One axle drives both wheels of a small cat toy, 100,000 a year, and every piece on it has to be slid on from an end. Measured from its middle, it turns in 3.15 mm plain bores 15.9 to 17.2 mm out on each side, and carries a gear with a 2.92 mm bore between 7.35 and 13.8 mm on one side. Farther out, each side takes a wheel's bush from 17.4 to 22.95 mm, which must slide on by hand and yet turn with the axle under 5.6 mN·m, and then a cap with a 2.22 mm bore, 3.25 mm deep, which must hold by its grip alone while a tug puts 10 N across it, 26.6 mm out.

The bores ask for 3 mm, a wire size, so I cut the axle from cold-heading steel wire and let a header form both ends. At this volume that beats turning, and it wastes no metal.

Each bush gets a hexagon, 2.5 mm across flats, from 19.5 to 22.9 mm out. Its corners measure 2.89 mm, so it passes through every bearing, and its inner shoulder stops the bush. Beyond it the tip drops to 2.3 mm for the cap and ends at 25.8 mm, 0.4 mm short of the bore's end. Knurls are then rolled under the gear and the caps, to give the grip, and nickel plating keeps rust away.

The tug bends the hexagon most at its inner end: 10 N × 7.1 mm = 71 N·mm on 1.6 mm³, about 44 MPa. This steel bears several times that.

The part in build123d (millimetres):

```python
"""Axle. Each end has a hexagon for a bush and a knurled tip for a cap; both pass through all bearings."""

from build123d import *

POCKET_W = 22.9
AXLE_D = 3
AXLE_HEX = 2.5
AXLE_END_D = 2.3
AXLE_W = 25.8
HEX_W = (19.5, POCKET_W)


def turned(*points):
    """A solid of revolution about Z through (r, z); a pair of points in place of one is an arc through the first to the second."""
    with BuildPart() as solid:
        with BuildSketch(Plane.XZ):
            with BuildLine():
                last = points[0]
                for p in (*points[1:], points[0]):
                    if isinstance(p[0], tuple):
                        ThreePointArc(last, *p)
                        last = p[1]
                    elif p != last:
                        Line(last, p)
                        last = p
            make_face()
        revolve(axis=Axis.Z)
    return solid.part


def axle_outline():
    r, end = AXLE_D / 2, AXLE_END_D / 2
    half = [(r, HEX_W[1] - 0.5), (end, HEX_W[1]), (end, AXLE_W - 0.3), (end - 0.25, AXLE_W), (0, AXLE_W)]
    return [(x, -z) for x, z in half[::-1]] + half


with BuildPart() as axle:
    add(turned(*axle_outline()))
    for side in (-1, 1):
        with BuildSketch(Plane.XY.offset(side * HEX_W[0])):
            Circle(AXLE_D)
            RegularPolygon(AXLE_HEX / 2, 6, major_radius=False, mode=Mode.SUBTRACT)
        extrude(amount=side * (HEX_W[1] - HEX_W[0]), mode=Mode.SUBTRACT)

result = axle.part
```
